This is the tyre of a small passive roller on an omnidirectional wheel. Each wheel has two rows of ten rollers, half a pitch apart, and together they must form an unbroken circle of 60 mm radius, so that the robot runs without a gap.

The roller's axis lies 50 mm from the axle, at right angles to it. The aluminium core is 12 mm in diameter and 19.5 mm long. It has two grooves, 11 mm at the bottom and 2 mm wide, centred 2.5 mm either side of its middle. The core's ends run on thrust washers, which the tyre must not touch.

It carries 152 N steadily, rolls at up to 10 m/s on carpet and smooth floors, and has to soften the blow of 1 mm floor joints. Grip matters. Annual need: 1,600.

Twenty rollers share the circle, so each must cover 18°. That takes 2 × 60 × sin 9° = 18.8 mm of length. The tread is 19 mm long, which closes the circle and keeps each end 0.25 mm behind the core's end, clear of the washers.

The crown is an arc of the wheel's own 60 mm circle. The radius falls from 10 mm in the middle to 9.24 mm at the ends, so the wheel rolls round instead of hopping from roller to roller.

Polyurethane of 85 Shore A gives grip and wears well. It is 4 mm thick at the middle to cushion floor joints.

At 1,600 a year a small mould pays. The tread is moulded straight over the core and fills both grooves, which hold it along the axis. The largest diameter lies in the middle, so the mould can open along the axis from there.

The part in OpenSCAD (millimetres):

```openscad
// Roller tread. Polyurethane of 85 Shore A.

$fn = 96;

WHEEL_R = 60;
ROLLER_AT = 50;
TREAD_L = 19;
CORE_L = 19.5;
CORE_D = 12;
// the grooves key the tread
CORE_GROOVE_D = 11;
CORE_GROOVE_W = 2;
CORE_GROOVE_Z = 2.5;
CROWN_STEPS = 32;

// The core's outside, solid through the bore.
module roller_core() {
    rotate_extrude()
        difference() {
            translate([0, -CORE_L / 2])
                square([CORE_D / 2, CORE_L]);
            for (z = [-CORE_GROOVE_Z, CORE_GROOVE_Z])
                translate([CORE_GROOVE_D / 2, z - CORE_GROOVE_W / 2])
                    square([CORE_D, CORE_GROOVE_W]);
        }
}

// The crown is an arc of the wheel's own circle.
module tread_blank() {
    end = asin(TREAD_L / 2 / WHEEL_R);
    crown = [
        for (i = [0 : CROWN_STEPS])
            let (a = end * (2 * i / CROWN_STEPS - 1))
            [WHEEL_R * cos(a) - ROLLER_AT, WHEEL_R * sin(a)]
    ];
    rotate_extrude()
        polygon(concat([[0, -TREAD_L / 2]], crown, [[0, TREAD_L / 2]]));
}

difference() {
    tread_blank();
    roller_core();
}
```
